Four aluminium tubes, 40 mm across and 20 mm deep, carry the trays of a robot, and each is held on a 6 mm base plate by two of these feet, one on either side; 1,600 are needed a year. Measured across the robot, a tube's sides are at 80 and 120 mm, its end is at least 7 mm above the plate, and the plate has two rows of 7 mm holes for M6 screws from below, at 100 and 143 mm, each with holes 22 and 44 mm from the tube's middle toward the trays; a leaning tube's middle is taken 51 mm above the plate. From 50 mm above the plate, covers close in on the tube's side toward the trays, and a foot must not stand out of the tube there; on the other side a leaning tube has 20 mm free, an upright one 3.5 mm. Two tubes stand upright and two lean 3.8 degrees, which must come out right without adjustment, and a tube may bring 130 N down and 29 N m sideways.

Both hole rows lie the same way from their side of the tube, so one shape can serve all eight places. It is an angle of 3 mm mild steel, laser cut, bent and zinc plated.

The lean comes from two 4 mm spring pins, 16 and 86 mm above the plate. Their holes are drilled after bending, in a jig that takes the foot by its sole. The tube's own holes hold the angle, so leaning and upright tubes share the foot. Two M6 bolts between the pins clamp the joint.

Clinch nuts in the sole take the screws from below. The 7 mm plate holes absorb what the bends stray.

Sideways, the two feet act as a couple 43 mm apart: 29 N m makes 674 N. At 21.5 mm from the screws that bends the 68 mm sole with up to 14.5 N m, about 190 MPa across its two nut holes, which is still below yield.

The side plate narrows upward to 18 mm, which keeps it within the tube's depth on the side toward the trays. The leaning tubes lean that way, so on their other side its top stands out 1.3 mm, where there is room.

The model, in CadQuery:

```python
"""Upright foot. An angle; the screws of its sole lie on x = 0."""

import cadquery as cq

CLEAR = {3: 3.4, 4: 4.5, 5: 5.5, 6: 6.6, 8: 9}
CLINCH_HOLE = {3: 4.2, 4: 5.4, 6: 8.7}
UPRIGHT = (40, 20)
FOOT_T, FOOT_TOE, FOOT_L, FOOT_BOLTS, FOOT_SCREW_YS, FOOT_EAR, FOOT_KNEE = 3, 12, (-12, 56), (30, 72), (22, 44), 9, (18, 46)
FOOT_HALF = UPRIGHT[0] / 2 + FOOT_T
FOOT_NUTS = [(0, y) for y in FOOT_SCREW_YS]
FOOT_PINS, FOOT_PIN = (16, 86), (4, 2.4, 50)  # ISO 8752 spring pins in jig-drilled holes set each upright's lean

top, (low, high), ear = FOOT_PINS[1], FOOT_KNEE, FOOT_T - FOOT_HALF

outline = (
    cq.Workplane("YZ")
    .moveTo(FOOT_L[0], 0)
    .lineTo(FOOT_L[1], 0)
    .lineTo(FOOT_L[1], low)
    .lineTo(FOOT_EAR, high)
    .lineTo(FOOT_EAR, top)
    .threePointArc((0, top + FOOT_EAR), (-FOOT_EAR, top))
    .lineTo(-FOOT_EAR, high)
    .lineTo(FOOT_L[0], low)
    .close()
    .pushPoints([(0, z) for z in FOOT_BOLTS])
    .circle(CLEAR[6] / 2)
    .pushPoints([(0, z) for z in FOOT_PINS])
    .circle(FOOT_PIN[0] / 2)
    .extrude(UPRIGHT[0], both=True)
    .edges(cq.selectors.NearestToPointSelector((0, FOOT_L[1], low)))
    .fillet(6)
    .edges(cq.selectors.NearestToPointSelector((0, FOOT_EAR, high)))
    .fillet(6)
)

foot = (
    cq.Workplane("XZ")
    .polyline([
        (-FOOT_HALF, 0),
        (FOOT_TOE, 0),
        (FOOT_TOE, FOOT_T),
        (ear, FOOT_T),
        (ear, top + FOOT_EAR + 1),
        (-FOOT_HALF, top + FOOT_EAR + 1),
    ])
    .close()
    .extrude(FOOT_L[1] + 1, both=True)
    .edges(cq.selectors.NearestToPointSelector((ear, 0, FOOT_T)))
    .fillet(FOOT_T)
    .edges(cq.selectors.NearestToPointSelector((-FOOT_HALF, 0, 0)))
    .fillet(2 * FOOT_T)
    .intersect(outline)
    .cut(cq.Workplane("XY").pushPoints(FOOT_NUTS).circle(CLINCH_HOLE[6] / 2).extrude(FOOT_T))
)

result = foot
```
